- Needed: 320 a year, for a lifting platform.
- The part gives a split shaft bearing a firm seat under a platform rail.
- Rail: steel tube, 40 mm wide, 50 high, 3 mm wall. Datum: the middle of its underside.
- Shaft axis: 40 mm below the datum, across the rail.
- Each bearing half is 30 mm wide across the rail, 80 long and 28 high. Two M8 x 65 screws, 60 mm apart along the rail, come up through both halves.
- Loads at the shaft: up to 6.5 kN along the rail from the lift actuator, 2.5 kN of weight, and about 1.1 kN of uplift when someone sits at the far end.
- The bearing must come off for service.

The screws need real thread, and a 3 mm tube wall offers about two turns of M8. So a plate is welded under the rail and tapped.

The axis height leaves 40 - 28 = 12 mm for it. The screws pass 56 mm of bearing and enter the plate by 9 mm, stopping 3 mm short of the rail.

The actuator's push acts 28 mm below the plate and tries to tip the bearing: 6.5 kN x 28 mm = 182 N m, or about 3 kN on screws 60 mm apart. M8 takes that together with its share of the uplift.

The plate is 30 mm wide, like the bearing, so the rail overhangs it by 5 mm on each side. The tube's outside corners have a 4 mm radius, which leaves only 1 mm of that flat, so the fillet weld runs from the plate's side onto the start of the curve. It is 84 mm long, so the 80 mm bearing rests on it fully. S235 is laser-cut with 3 mm corners, then drilled and tapped.

CAD program (FreeCAD, mm):

```python
"""Saddle pad. The origin is the plate's middle, 6 mm below the datum on the rail's underside; x runs across the rail, y along it, z up."""

import FreeCAD as App
import Part
from FreeCAD import Vector

SIDES = (1, -1)
SADDLE_BOLT = 30

t = 12
eyes = [(0, s * SADDLE_BOLT, 8) for s in SIDES]

part = Part.makeBox(30, 84, t, Vector(-15, -42, -t / 2))
corners = [e for e in part.Edges if abs(e.CenterOfMass.z) < 1e-5 and abs(e.Length - t) < 1e-5]
part = part.makeFillet(3, corners)
for u, v, d in eyes:
    part = part.cut(Part.makeCylinder(d / 2, t + 2, Vector(u, v, -t / 2 - 1)))

result = part
Part.show(result)
```
